Under each motor of a spraying drone hangs an atomiser on a thin stem. This piece joins the stem's flange to the motor housing. Zero is the housing's flat underside; measure down from there, on the stem's axis.

- Housing: a flat 26 mm wide, with two M4 threads 7.5 mm to each side of the axis.
- Stem flange: 56 mm across, its top face 22 mm down, centred by a 32.9 mm pilot 1.5 mm high. Three M3 screws at 23.5 mm radius, with nuts on top.
- The atomiser's lead, in a rubber grommet for a 10 mm hole, enters from the side 10 mm down and goes on through the flange's 20 mm bore.
- Load: 0.3 kg hanging 144 mm down; allow 5 g sideways in a rough landing, about 2 N m.
- The stem comes off for service without disturbing the housing.
- Wet with spray. 400 a year.

Everything here lies round one axis, so I turn it from 6061 bar as an upturned cup. The 3 mm roof is screwed to the housing from inside. The bore is 33 mm, which leaves room for two M4 heads, a driver and the lead, and takes the flange's pilot directly.

The body is 38 mm outside, so the wall is 2.5 mm. Two newton-metres on that ring give about 1 MPa, so the 10 mm lead hole in its side costs nothing that matters.

At the bottom a rim 4 mm thick spreads to the flange's 56 mm. Three 3.4 mm holes pass through it outside the wall, so the nuts sit in the open and the stem drops away while the mount stays put.

The screw holes and the lead's hole are drilled in a jig after turning. The metal is left bare, and how it stands up to the spray is to be tested.

The model, in CadQuery:

```python
"""Nozzle mount."""

import math
import cadquery as cq

CLEAR = {3: 3.4, 4: 4.5, 5: 5.5}


def on_arm(angle, along, across=0):
    """Plan position of a point measured along a line from the axis, at this angle from +X in degrees, and to the line's left."""
    a = math.radians(angle)
    return along * math.cos(a) - across * math.sin(a), along * math.sin(a) + across * math.cos(a)


MOUNT_D, MOUNT_BORE, MOUNT_H, MOUNT_ROOF, MOUNT_RIM = 38, 33, 22, 3, 4
MOUNT_SCREWS = [(0, -7.5), (0, 7.5)]
FLANGE_D = 56
FLANGE_SCREWS = [on_arm(a, 23.5) for a in (0, 120, 240)]
LEAD_HOLE, LEAD_HOLE_Z = 10, -10

rim = MOUNT_RIM - MOUNT_H
body = (
    cq.Workplane("XZ")
    .polyline([(0, 0), (0, -MOUNT_ROOF), (MOUNT_BORE / 2, -MOUNT_ROOF), (MOUNT_BORE / 2, 0.5 - MOUNT_H), (MOUNT_BORE / 2 + 0.5, -MOUNT_H), (FLANGE_D / 2, -MOUNT_H),
               (FLANGE_D / 2, rim), (MOUNT_D / 2, rim), (MOUNT_D / 2, -1), (MOUNT_D / 2 - 1, 0)])
    .close()
    .revolve(360, (0, 0), (0, 1))
)

mount_holes = cq.Workplane("XY").pushPoints(MOUNT_SCREWS).circle(CLEAR[4] / 2).extrude(-(MOUNT_ROOF + 2))
flange_holes = (
    cq.Workplane("XY", origin=(0, 0, -MOUNT_H))
    .pushPoints(FLANGE_SCREWS)
    .circle(CLEAR[3] / 2)
    .extrude(MOUNT_RIM + 2)
)
lead_hole = cq.Workplane("YZ", origin=(-MOUNT_D / 2, 0, LEAD_HOLE_Z)).circle(LEAD_HOLE / 2).extrude(5)

result = body.cut(mount_holes).cut(flange_holes).cut(lead_hole)
```
